A robot vacuum cleaner of 2.6 kg runs at 0.3 m/s, and this visible front part must pass a touch from ahead or the side to two switches by moving up to 4 mm aft; 50,000 are needed a year. Measured from the floor under the centre of the round tail (x forward, z up), it continues a body 290 mm wide and 75 mm high, clears a fixed nose that ends at x 155, y ±138 and is open in front and at the sides from z 25.5 to 64, clears the deck on top of that nose, which ends at x 149.6, y ±127.5, and is guided by upright 6 mm sleeves at x 144, y ±95, in a gap from z 29.0 to 31.7. Springs seated at x 142, y ±28, z 30.4 must be 18.6 mm long at rest, switch levers at y ±81 wait at x 158.6 and bottom at 152.8, and it carries a 2 mm window (z 41.3 to 61.1), a soft strip (z 26.9 to 33.8) and a board at x 155.4 with infrared emitters and receivers 7 mm apart and two receivers for the dock's signal at y ±18. A fixed wall sensor at x 122, y -131 looks out through the right flank at z 51.

The springs' length puts the inner face at x 160.6. With a 3.4 mm wall the front lies at x 164, and 1.4 mm of wall remains behind the window. ABS, injection moulded, suits a large visible skin at this volume.

Two tongues, 15 mm wide and about 2.4 mm thick, run in the 2.7 mm gap. Their slots are 6.1 mm wide at the rest position and open by 45° to 2 mm on each side. A push from the flank therefore slides the part aft by as much as it moves sideways, and the same switches feel it. The pushers end 1.8 mm before the levers bottom, so the sleeves stop the blow, not the switches.

Each emitter and receiver looks through its own tunnel, with a 1.6 mm barrier down to the board; otherwise light would leak straight across. The part is drawn forward, so sides, top and underside all close in toward the front by about 0.7°.

The model, in build123d:

```python
"""Bumper."""

import math
from functools import cache
from build123d import *

WALL = 2
DRAFT = 0.7
PIN_DRAFT = 0.55
COVE = 0.9
PILOT = 2.3
BOSS = 6
SMALL_PILOT = 1.7
SMALL_BOSS = 4.8
R, HEIGHT = 145, 75
BELLY = 15
SHELL_X = 95
BLEND = 2  # radius of the bumper's creases
NOSE_TOP = 72.5
BUMPER_X, BUMPER_R, BUMPER_CREASE = (101.5, 164), 15, 67.6
BUMPER_STEP, BUMPER_FOOT = 24, 2.5
BUMPER_WALL, BUMPER_RIM, BUMPER_TRAVEL = 3.4, (154.3, 130.5), 4
BUMPER_FLOAT = 2  # its travel to each side
WINDOW, WINDOW_T = (108.3, 41.3, 61.1), 2  # rear end, lower and upper edge; thickness at the lower
WINDOW_R = 3
WINDOW_TAB = (157, 162.4, 12, 40.5, 42.5)  # a tab goes through the bumper's wall and takes the gate: its ends, width, underside and top
RUBBER = (107.5, 26.9, 33.8)
RUBBER_IN = 1.4
RUBBER_R = 1.5
RUBBER_PEGS = (-115, -58, 0, 58, 115)
RUBBER_Z = sum(RUBBER[1:]) / 2  # tongues, springs and switches lie level with the strip, so that a blow doesn't pitch the bumper
GUIDES, GUIDE_SIZE, SLEEVE_D = [(144, y) for y in (-95, 95)], (13, 15), 6
TONGUE_T = 2.4
GUIDE_Z = RUBBER_Z - TONGUE_T / 2 - 0.15
BUMP_SPRING_Y = 28
BUMP_SWITCH = (147, 77.5, 27.5)  # close to the guide, so that a corner's blow trips it too
EYE_GAP, EYE_WALL = 7, 1.6  # from emitter to receiver, and the light barrier between them
EYES, DOCK_EYES, EYE_Z = (-100, -52, 0, 52, 100), (-18, 18), 51  # infrared pairs and dock receivers
SENSOR_BOARD_X, SENSOR_SCREWS = 155.4, (-76, 76)
WALL_SENSOR = (122, -131, 47)
SMALL_BOARD_T = 1.2
SWITCH_PRESSED = 7.65
SIDES = (1, -1)  # left, right
CUT, KEEP = Mode.SUBTRACT, Mode.INTERSECT


def tan(degrees):
    return math.tan(math.radians(degrees))


def rect(x0, x1, y0, y1, r=0, grow=0):
    with BuildSketch() as s:
        with Locations(((x0 + x1) / 2, (y0 + y1) / 2)):
            Rectangle(abs(x1 - x0) + 2 * grow, abs(y1 - y0) + 2 * grow)
        if r:
            fillet(s.vertices(), r)
    return s.sketch


def pad(at, length, width, r=0, grow=0):
    return rect(at[0] - length / 2, at[0] + length / 2, at[1] - width / 2, at[1] + width / 2, r, grow)


def disc(d, at=(0, 0)):
    with BuildSketch() as s:
        with Locations(at):
            Circle(d / 2)
    return s.sketch


def discs(d, places):
    return [disc(d, at) for at in places]


def poly(points, r=0, rounded=None):
    """A polygon; r rounds all its corners, or those listed."""
    clockwise = sum(a[0] * b[1] - a[1] * b[0] for a, b in zip(points, [*points[1:], points[0]])) < 0
    with BuildSketch() as s:
        Polygon(*(points[::-1] if clockwise else points), align=None)
        if r:
            fillet([v for v in s.vertices() if rounded is None or any(math.dist((v.X, v.Y), points[k]) < 0.01 for k in rounded)], r)
    return s.sketch


def hull(circles, grow=0):
    """The outline stretched round circles (x, y, radius), which are listed counter-clockwise."""
    rim = lambda c, angle: (c[0] + (c[2] + grow) * math.cos(angle), c[1] + (c[2] + grow) * math.sin(angle))
    pairs = list(zip(circles, [*circles[1:], circles[0]]))
    normals = [math.atan2(b[1] - a[1], b[0] - a[0]) - math.acos((a[2] - b[2]) / math.dist(a[:2], b[:2])) for a, b in pairs]
    with BuildSketch() as s:
        with BuildLine():
            for (a, b), start, end in zip(pairs, normals, [*normals[1:], normals[0]]):
                Line(rim(a, start), rim(b, start))
                ThreePointArc(rim(b, start), rim(b, start + (end - start) % math.tau / 2), rim(b, end))
        make_face()
    return s.sketch


def drawn(outline, start, end, taper=DRAFT, along="z", r=0):
    """An outline extruded from start to end, narrowing by the taper; r rounds the end's edges. It lies in (x, y), (y, z) or (x, z) for along z, x or y."""
    plane, way = {"z": (Plane.XY, 1), "x": (Plane.YZ, 1), "y": (Plane.XZ, -1)}[along]
    base, up = plane.offset(way * start), math.copysign(1, way * (end - start))
    pull = Plane(base.origin, z_dir=base.z_dir * up)
    solid = extrude(base * outline, abs(end - start), dir=pull.z_dir, mode=Mode.PRIVATE).solid()
    solid = solid.draft([f for f in solid.faces() if abs(f.normal_at().dot(pull.z_dir)) < 0.5], pull, taper) if taper else solid
    return solid.fillet(r, solid.faces().sort_by(Axis(pull.origin, pull.z_dir))[-1].edges()) if r else solid


def prism(outlines, start, end, taper=DRAFT, along="z", mode=Mode.ADD, r=0):
    """Adds drafted extrusions to the part in hand, or cuts them from it."""
    add([drawn(outline, start, end, taper, along, r) for outline in (outlines if isinstance(outlines, list) else [outlines])], mode=mode)


def bore(d, places, start, end, along="z"):
    prism(discs(d, places), start, end, 0, along, CUT)


def bosses(places, foot, top, d=BOSS, along="z"):
    """Drafted bosses that measure d at the top."""
    prism(discs(d + 2 * abs(top - foot) * tan(DRAFT), places), foot, top, along=along)


def pilots(places, top, bottom, d=PILOT, along="z"):
    """Drafted pilot holes with a lead-in."""
    prism(discs(d, places), top, bottom, PIN_DRAFT, along, CUT)
    prism(discs(d + 0.8, places), top, top + math.copysign(0.45, bottom - top), 45, along, CUT)


def bumper_plan(inset=0, rear=BUMPER_X[0] - 15):
    """The sides close in toward the front by the draft."""
    x, half = BUMPER_X[1] - inset, lambda at: R - inset * math.hypot(1, tan(DRAFT)) - (at - BUMPER_X[0]) * tan(DRAFT)
    return poly([(rear, -half(rear)), (x, -half(x)), (x, half(x)), (rear, half(rear))], BUMPER_R - inset, (1, 2))


def bumper_wedge(low=BELLY, high=HEIGHT, rear=BUMPER_X[0]):
    """Its height closes in likewise."""
    front = BUMPER_X[1] + 30
    fall = (front - rear) * tan(DRAFT - 0.1)
    return drawn(poly([(rear, low), (front, low + fall), (front, high - fall), (rear, high)]), -R - 60, R + 60, 0, "y")


def band_side(band, r, grow=0):
    """A band's outline, seen from the side; it widens toward the front by the bumper's draft."""
    rear, low, high = band[0] - grow, band[1] - grow, band[2] + grow
    front = BUMPER_X[1] + 30
    rise = (front - rear) * tan(DRAFT - 0.1)
    return drawn(poly([(rear, low), (front, low - rise), (front, high + rise), (rear, high)], r + grow, (0, 3)), -R - 30, R + 30, 0, "y")


def bumper_band(side, outer, inner, foot=BELLY, top=HEIGHT, taper=0):
    """A band that wraps the front and both sides, between two insets; it thins from the foot on by the taper."""
    return (side & drawn(bumper_plan(outer), foot, top, taper)) - drawn(bumper_plan(inner), foot, top, -taper)


def window_band(outer, grow=0):
    return bumper_band(band_side(WINDOW, WINDOW_R, grow), outer, WINDOW_T, WINDOW[1] - 1, HEIGHT, PIN_DRAFT)


def bumper_recesses():
    return [window_band(-1, 0.15), bumper_band(band_side(RUBBER, RUBBER_R, 0.1), -1, RUBBER_IN)]


def bumper_hatch(grow=0):
    """The opening in its top, round the deck."""
    x, y = BUMPER_RIM[0] + grow, BUMPER_RIM[1] + grow
    return poly([(SHELL_X, -y - 0.4), (x, -y + 0.3), (x, y - 0.3), (SHELL_X, y + 0.4)], 4.5 + grow, (1, 2))


def tongue_slots():
    """Their ends are the stops. The springs seat each sleeve in a vee of 45 degrees, which turns a blow on the flank into as much travel aft."""
    flank = [(BUMPER_FLOAT, -BUMPER_FLOAT), (BUMPER_TRAVEL, -BUMPER_FLOAT), (BUMPER_TRAVEL, BUMPER_FLOAT), (BUMPER_FLOAT, BUMPER_FLOAT)]
    return [hull([(x + dx, y + dy, SLEEVE_D / 2 + 0.05) for dx, dy in [(0, 0), *flank]]) for x, y in GUIDES]


def side_eye():
    x, y, z = WALL_SENSOR
    return drawn(rect(x - 8, x + 12, z, z + 8, 3, 1), -R - 30, -R + 6, 2, "y")


@cache
def make_bumper():
    inner, knee = BUMPER_X[1] - BUMPER_WALL, BUMPER_CREASE + 0.5
    with BuildPart() as room:
        prism(bumper_plan(BUMPER_WALL), BUMPER_STEP, knee, 0)
        prism(bumper_plan(BUMPER_WALL), knee, HEIGHT - 1, 45)
        prism(bumper_plan(BUMPER_FOOT + WALL), BELLY - 2, BUMPER_STEP - 1.1, 0)
        prism(bumper_plan(BUMPER_WALL), BUMPER_STEP, BUMPER_STEP - 1.1, 45)
        for z, r in ((knee, BLEND), (BUMPER_STEP, COVE)):
            fillet([edge for edge in room.edges().filter_by(Plane.XY).filter_by_position(Axis.Z, z - 0.1, z + 0.1) if edge.center().X > BUMPER_X[0]], r)
        add(bumper_wedge(BELLY - 2, HEIGHT - 1.5, BUMPER_X[0] - 1), mode=KEEP)
        fillet([edge for edge in room.faces().sort_by(Axis.Z)[-1].edges() if edge.center().X > BUMPER_X[0]], BLEND)
    with BuildPart() as p:
        prism(bumper_plan(), BUMPER_STEP, BUMPER_CREASE, 0)
        prism(bumper_plan(), BUMPER_CREASE, HEIGHT + 0.5, 45)
        prism(bumper_plan(), BUMPER_STEP, BUMPER_STEP - BUMPER_FOOT, 45)
        prism(bumper_plan(BUMPER_FOOT), BELLY - 1, BUMPER_STEP - BUMPER_FOOT, 0)
        for z, r in ((BUMPER_CREASE, BLEND), (BUMPER_STEP, BLEND), (BUMPER_STEP - BUMPER_FOOT, BLEND / 2)):
            fillet([edge for edge in p.edges().filter_by(Plane.XY).filter_by_position(Axis.Z, z - 0.1, z + 0.1) if edge.center().X > BUMPER_X[0]], r)
        add(bumper_wedge(), mode=KEEP)
        rims = [edge for face in p.faces() if abs(face.normal_at().Z) > 0.99 for edge in face.edges() if edge.center().X > BUMPER_X[0] + 1]
        fillet(rims, BLEND / 2)
        add(room.part, mode=CUT)
        prism(bumper_hatch(), NOSE_TOP - 2, HEIGHT + 1, 0, mode=CUT)
        add(bumper_recesses(), mode=CUT)
        # Slotted tongues, spring pegs, switch pushers and board bosses
        for x, y in GUIDES:
            add(drawn(pad((y, RUBBER_Z), GUIDE_SIZE[1], TONGUE_T + 0.2), inner, x - 6.5, PIN_DRAFT, "x"))
        prism(tongue_slots(), GUIDE_Z - 1, GUIDE_Z + TONGUE_T + 1, 0, mode=CUT)
        prism(discs(4, [(s * BUMP_SPRING_Y, RUBBER_Z) for s in SIDES]), inner, inner - 6, 2, "x")
        x, y, z = BUMP_SWITCH
        prism([pad((s * (y + 4.3), RUBBER_Z), 7.6, 1.8) for s in SIDES], inner, x + SWITCH_PRESSED + BUMPER_TRAVEL, 2, "x")
        screws = [(y, EYE_Z) for y in SENSOR_SCREWS]
        bosses(screws, inner, SENSOR_BOARD_X + SMALL_BOARD_T, SMALL_BOSS, "x")
        pilots(screws, SENSOR_BOARD_X + SMALL_BOARD_T, BUMPER_X[1], SMALL_PILOT, "x")
        # Openings behind the window and the rubber
        tunnels = [pad((y + s * EYE_GAP / 2, EYE_Z), EYE_GAP - EYE_WALL - 0.2, 7, 1.5) for y in EYES for s in SIDES]
        prism(tunnels + [pad((y, EYE_Z), 9, 9, 2) for y in DOCK_EYES], inner - 1, BUMPER_X[1], 0, "x", CUT)
        prism([pad((y, EYE_Z), EYE_WALL, 13) for y in EYES], inner, SENSOR_BOARD_X + SMALL_BOARD_T + 0.1, along="x")  # light barriers, from the window down to the board
        add(side_eye(), mode=CUT)
        _, front, width, low, top = WINDOW_TAB
        prism(rect(-width / 2, width / 2, low, top, 0.5, 0.4), inner, front + 0.3, along="x", mode=CUT)
        bore(3.1, [(y, RUBBER_Z) for y in RUBBER_PEGS], inner - 1, BUMPER_X[1], "x")
    return p.part


result = make_bumper()
```
